A three-wheeled driverless truck has a plastic skid pad near each front corner, just off the floor, that catches it if it leans. This part holds one pad to the chassis.

Taking the pad's vertical screw axis and its upper face as datum:
- The pad is 60 mm in diameter and needs support over its whole upper face.
- An M10 x 25 screw comes up from below; 12 mm of it is used up in pad and washer.
- The chassis rail's flat inner face stands 60 mm to the outside. The rail's lower edge is level with the pad's upper face.
- At worst the whole front load of the truck, 21 kN, pushes the pad upward.
- Worn pads are changed from below.

Two per truck, 60 a year.

This is a short cantilever: 21 kN acting 60 mm from the rail. I use 20 mm S355 plate, 75 mm wide where it meets the rail. The bending stress at the weld is 21,000 × 60 / (75 × 20² / 6) = 252 MPa, against a yield of 345 MPa.

The plate is 95 mm long and ends 35 mm beyond the screw, so the 60 mm pad is backed all over. The two free corners are rounded to R20, which still covers the pad. The M10 thread goes straight through, and the remaining 13 mm of screw engages fully without a nut above. Laser cutting gives the outline, the hole is tapped, and the straight edge is bevelled and welded to the rail. The pad's push puts the underside of that joint in tension, and there plate and rail end flush, with no corner for a fillet. On a square edge, a fillet along the top would be left to carry the bending: even with a 10 mm throat it would see 21,000 × 60 / (75 × 10² / 6) = 1,008 MPa. So the edge is bevelled at 45°, 9 mm deep from both faces, and both grooves are filled. The 2 mm left in the middle takes only 0.1% off the section modulus, so the 252 MPa stands.

The model, in FreeCAD:

```python
"""Pad lug. The origin is on the screw axis at half the plate's thickness, 10 mm above the pad's upper face; x points to the rail."""

import FreeCAD as App
import Part
from FreeCAD import Vector

HALF = 525
PLATE = 15
WALL = 5
INSIDE = HALF - WALL
PAD_AT = (445, 85)
PAD_LUG_T = 20
PAD_LUG_BEVEL = 9  # from both faces; leaves 2 in the middle

x_rail = INSIDE - PLATE - PAD_AT[0]

lug = Part.makeBox(x_rail + 35, 75, PAD_LUG_T, Vector(-35, -35, -PAD_LUG_T / 2))
corners = [e for e in lug.Edges if abs(e.CenterOfMass.x + 35) < 1e-3 and abs(e.CenterOfMass.z) < 1e-3]
lug = lug.makeFillet(20, corners)
lug = lug.cut(Part.makeCylinder(10 / 2, 2 * PLATE, Vector(0, 0, -PLATE)))

# grooves for the weld to the rail, both filled
rail_edges = [
    e for e in lug.Edges
    if abs(e.CenterOfMass.x - x_rail) < 1e-3 and abs(abs(e.CenterOfMass.z) - PAD_LUG_T / 2) < 1e-3
]
lug = lug.makeChamfer(PAD_LUG_BEVEL, rail_edges)

result = lug
Part.show(result)
```
